A hypoid pinion in a robot arm runs in four angular contact bearings, 17 x 35 x 10 mm, arranged as two pairs with a gap between. This part fills the gap between the outer rings.

From the pinion's axis outward: the shaft carries an inner spacer, 22 mm outside and 8 mm long, which turns. The bearings sit in a plain bore of 35 mm. Our part stands still and may touch only the outer rings, so keep everything inside 28 mm free.

The bearings come as a matched set, preloaded by the maker for equal gaps at inner and outer rings. The pinion pushes with up to 5.7 kN either way. Oil must pass between the pairs. The quantity is 1,200 a year, one in each arm.

Length decides whether this part works. If it differs from the inner spacer, the difference goes straight into the bearings' preload. I make it 8 mm long and have its ends ground together with those of the inner spacer, so the two match whatever the exact figure.

A plain ring is all the shape it needs. The outside is 34.8 mm, so it drops freely into the 35 mm bore and leaves the centring to the bearings. The bore is 30 mm, which keeps it off the cages and leaves 4 mm all round the turning inner spacer for oil.

Inside its chamfers that leaves 183 mm² of end face, and 5.7 kN presses on it with only 31 MPa. C45 tube, turned, is ample without hardening. Chamfers of 0.3 mm keep burrs off the rings' faces. It lives in oil and stays uncoated.

The part in FreeCAD (millimetres):

```python
"""Outer spacer."""

import FreeCAD as App
import Part
from FreeCAD import Vector

bore = 30
d = 34.8
length = 8

part = Part.makeCylinder(d / 2, length).cut(Part.makeCylinder(bore / 2, length))
part = part.makeChamfer(0.3, [e for e in part.Edges if isinstance(e.Curve, Part.Circle)])

result = part
Part.show(result)
```
